- Terminal for an incoming earth cable of 16 to 120 mm², stranded copper, which comes from below and is clamped with a hand tool. No crimping on site.
- It sits on a flat copper strip over an M6 stud, which is the datum. The stud stands 23 proud; a washer 14 across, a spring washer and a nut, 8.3 high together, hold the lug down.
- A fixed pin, 6 in diameter, stands 3 proud of the strip, 18 below the stud.
- Another terminal begins 15.5 above the stud.
- Tightening the cable clamp puts 19 N m on the lug, about an axis square to the strip. The lug must not turn.
- Fault current 10 kA for 0.1 s. Indoors, in contact with copper.
- 2,000 a year, two in each board.

I choose a set-screw lug: a block for the cable with a thin tang for the stud. That side profile is constant across the width, so it can be extruded in 6101-T6, a conductor alloy, and sawn into 26 mm slices.

A 120 mm² conductor would be 12.4 across if solid; strands need more, so the bore is 16. It leaves 5 mm walls at the sides and 6 above and below. An M14 screw hole enters from the top, with at least 6 mm of thread.

The tang is 5 thick and ends 9 above the stud, clear of the next terminal. The block starts 14 below the stud, 7 beyond the washer's edge. Shallow ribs cross the tang.

A blind 6.6 hole, 3.6 deep, takes the pin and leaves 2.4 under the bore. At 18 mm, 19 N m gives 1.06 kN, or 59 MPa on 6 x 3 mm. Tin plating suits the contact with copper.

The model, in build123d:

```python
"""Lug. Set-screw lug for an incoming earth of 16 to 120 mm2. The origin is under the hole in its ribbed tang."""

from build123d import *

KEY_OFFSET = 18
KEY_HOLE_DEPTH = 3.6
LUG_WIDTH, LUG_HEIGHT, LUG_BLOCK, LUG_LENGTH, LUG_TANG, LUG_END = 26, 28, 25, 48, 5, 9
LUG_BORE = 16
LUG_BORE_HEIGHT = 14
LUG_SCREW = 14
LUG_CORNER = 0.5
LUG_GROOVES, LUG_GROOVE_PITCH, LUG_GROOVE = 6, 3.5, (1.6, 0.5)
CLEAR = {3: 3.4, 5: 5.5, 6: 6.6}
ON = (Align.CENTER, Align.CENTER, Align.MIN)
LUG_MOUTH = LUG_END - LUG_LENGTH
LUG_BACK, LUG_SCREW_OFFSET = LUG_MOUTH + LUG_BLOCK, LUG_MOUTH + LUG_BLOCK / 2
LUG_RIBBING = [(LUG_END - k * LUG_GROOVE_PITCH + flank * LUG_GROOVE[0] / 2, LUG_TANG if flank else LUG_TANG - LUG_GROOVE[1])
               for k in range(1, LUG_GROOVES + 1) for flank in (1, 0, -1)]
LUG_SECTION = [(LUG_MOUTH, 0), (LUG_END, 0), (LUG_END, LUG_TANG), *LUG_RIBBING, (LUG_BACK, LUG_TANG), (LUG_BACK, LUG_HEIGHT), (LUG_MOUTH, LUG_HEIGHT)]

with BuildPart() as lug:
    with BuildSketch(Plane.YZ) as section:
        Polygon(*LUG_SECTION, align=None)
        fillet(section.vertices(), LUG_CORNER)
    extrude(amount=LUG_WIDTH / 2, both=True)
    Hole(CLEAR[6] / 2)
    with Locations((0, -KEY_OFFSET)):
        Cylinder(CLEAR[6] / 2, KEY_HOLE_DEPTH, align=ON, mode=Mode.SUBTRACT)
    with Locations((0, LUG_SCREW_OFFSET, LUG_BORE_HEIGHT)):
        Cylinder(LUG_BORE / 2, LUG_BLOCK, rotation=(90, 0, 0), mode=Mode.SUBTRACT)
        Cylinder(LUG_SCREW / 2, LUG_HEIGHT, align=ON, mode=Mode.SUBTRACT)

result = lug.part
```
